- Front half of the fixed frame in a twelve-channel pipette's head; it meets a rear half on the plane of the pistons. 5,000 a year.
- Datum: centre of the row, underside of the cylinders' collars; z up, mm.
- Twelve cylinders, pitch 9: collars 6.8 across, z 0 to 8 with their retainers; barrels 4.5 narrowing to 4.2 at z −13.5; 1.5 pistons above. Each takes 10 N upward.
- Pushbar 105.2 long, 6.6 deep, 10.5 high: underside at z 24.5, travels 14 down, needs stops 1 beyond each end.
- Neck: 12 across with flats 7 apart, foot at z 37.5, groove 9.4 across from z 39.5 to 41.5. It must be gripped without play.
- Pushrod: 4.2 across, with a rubber ring 5 across at its foot; runs from the bar up through the neck.
- Screws: four tapping screws 2.2 x 9.5 come through the rear half at x ±27, z −6.5 and x ±9.2, z 43, and reach 4.5 past the pistons' plane.
- Sliding covers: stop under the frame at z −13.5 and on top at z 46.5, where a 14.4 spring also stands.
- Room: 54.2 either side; 6.9 in front, narrowing to 5.3 at z −13.5.
- Taken apart for cleaning.

Parting the frame on the pistons' plane means that every cylinder, the bar and the neck can be laid in from the front. It also lets this half be a simple two-plate moulding, since all its slots open to the pull.

The row is held only in the middle, so each half-row's 60 N acts 27 mm out and makes 1.6 N·m. The frame is 51 mm high there, and its shelves and outer wall work as one beam. I use PBT-GF30 for stiffness, with shelves and outer wall of 1.5 mm.

One slot, z 0 to 8.02, traps all twelve collars with their retainers, so no cylinder needs its own fastening. The bar's room ends at z 9.5 and 36, which gives the two stops.

Above it a narrow tab wraps the neck, with a ridge in its groove. The tab's mating face is set back 0.15 mm, so the screws pull the halves onto the neck before they meet. Four tapping screws enter 1.75 mm pilots here, and the frame opens again for cleaning.

The model, in CadQuery:

```python
"""Front frame. Height runs along y and depth, toward the front, along z.

The underside of the cylinders' collars, the brief's z 0, lies at y = 4.
"""

from math import radians, tan
import cadquery as cq


def row(count, pitch):
    return [pitch * (i - (count - 1) / 2) for i in range(count)]


DRAFT = 0.6
PILOT_D = 1.75
CHANNELS, PITCH = 12, 9  # one row of a 96-well plate
CHANNEL_X = row(CHANNELS, PITCH)
STROKE = 14
RESERVE = 1
NOZZLE_END = -28
CUP_Z = 32
CYLINDER_L = 39
RETAINER_LIP = 1
FRAME_HALF, FRAME_TAB, FRAME_IN, FRAME_OUT, FRAME_FOOT, FRAME_TOP, RIB = 54, 12.5, 3.5, 5, -9.5, 50.5, 1.5
FRAME_SCREWS = [(x * way, z) for x, z in ((27, -2.5), (9.2, 47)) for way in (1, -1)]
BAR_Z = 28.5
BAR_BOSS_H = 10.5
LOW_STOP, TOP_STOP = BAR_Z - STROKE - RESERVE, BAR_Z + BAR_BOSS_H + RESERVE
NECK_R = 6
NECK_FOOT = TOP_STOP + RIB
NECK_GROOVE = (43.5, 45.5)
NECK_GROOVE_R = 4.7


def turned(plane, *points):
    """An outline of (r, height) points, turned about the plane's vertical axis: Z for "XZ", Y for "XY"."""
    return cq.Workplane(plane).polyline(points).close().revolve(360, (0, 0), (0, 1))


def peg(plane, d, start, end, draft=DRAFT):
    """A round boss or hole, d across at start, that narrows toward end."""
    end_r = d / 2 - abs(end - start) * tan(radians(draft))
    return turned(plane, (0, start), (d / 2, start), (end_r, end), (0, end))


def pad(width, low, high, depth, x=0):
    """A rectangular block or pocket from low to high along Y that narrows from z = 0 toward depth."""
    return (
        cq.Workplane("XY", origin=(x, (low + high) / 2, 0))
        .rect(width, high - low)
        .extrude(depth, taper=DRAFT)
    )


def neck_foot(play=0):  # the outline of the neck where the frame holds it
    (low, high), r, root = NECK_GROOVE, NECK_R + play, NECK_GROOVE_R + play
    return [(r, NECK_FOOT), (r, low), (root, low + 0.2), (root, high - 0.2), (r, high)]


def frame_body():
    """Half the frame as a solid, with its height along y and its depth along z."""
    return pad(2 * FRAME_HALF, FRAME_FOOT, NECK_FOOT, FRAME_OUT).union(
        pad(2 * FRAME_TAB, BAR_Z, FRAME_TOP, FRAME_OUT)
    )


cups, rims = NOZZLE_END + CUP_Z, NOZZLE_END + CYLINDER_L + RETAINER_LIP
inside = FRAME_HALF - 1.1

socket = turned(
    "XY", (0, NECK_FOOT), *neck_foot(0.03), (NECK_R + 0.03, FRAME_TOP + 1), (0, FRAME_TOP + 1)
).cut(
    cq.Workplane("XY", origin=(0, 0, FRAME_IN))
    .rect(2 * FRAME_TAB, 2 * FRAME_TOP + 10)
    .extrude(NECK_R)
)
# a slit lets the screws draw the halves onto the neck
slit = cq.Workplane("XY", origin=(0, (TOP_STOP + FRAME_TOP) / 2, 0)).box(
    2 * FRAME_TAB + 6, FRAME_TOP - TOP_STOP + 1, 0.3
)

frame = frame_body()
for half, low, high in (
    (inside, FRAME_FOOT + RIB, cups - RIB),
    (FRAME_HALF + 1, cups, rims + 0.02),
    (inside, LOW_STOP, TOP_STOP),
):
    frame = frame.cut(pad(2 * half, low, high, FRAME_IN))
frame = frame.cut(socket).cut(slit)
for x, _ in FRAME_SCREWS[2:]:
    frame = frame.cut(pad(3.4, NECK_FOOT, NECK_FOOT + 3, FRAME_IN, x))
for x, y in FRAME_SCREWS[:2]:
    frame = frame.union(peg("XZ", 4.2, 0, FRAME_IN + 0.5, -DRAFT).translate((x, y, 0)))

channel = peg("XY", 4.6, cups + 1, FRAME_FOOT - 1).union(peg("XY", 2.2, cups, LOW_STOP + 1, 0))
for x in CHANNEL_X:
    frame = frame.cut(channel.translate((x, 0, 0)))
frame = frame.cut(peg("XY", 5.8, TOP_STOP - 1, NECK_FOOT + 1, 0))
for x, y in FRAME_SCREWS:
    frame = frame.cut(peg("XZ", PILOT_D, 0, FRAME_OUT + 0.1).translate((x, y, 0)))

result = frame
```
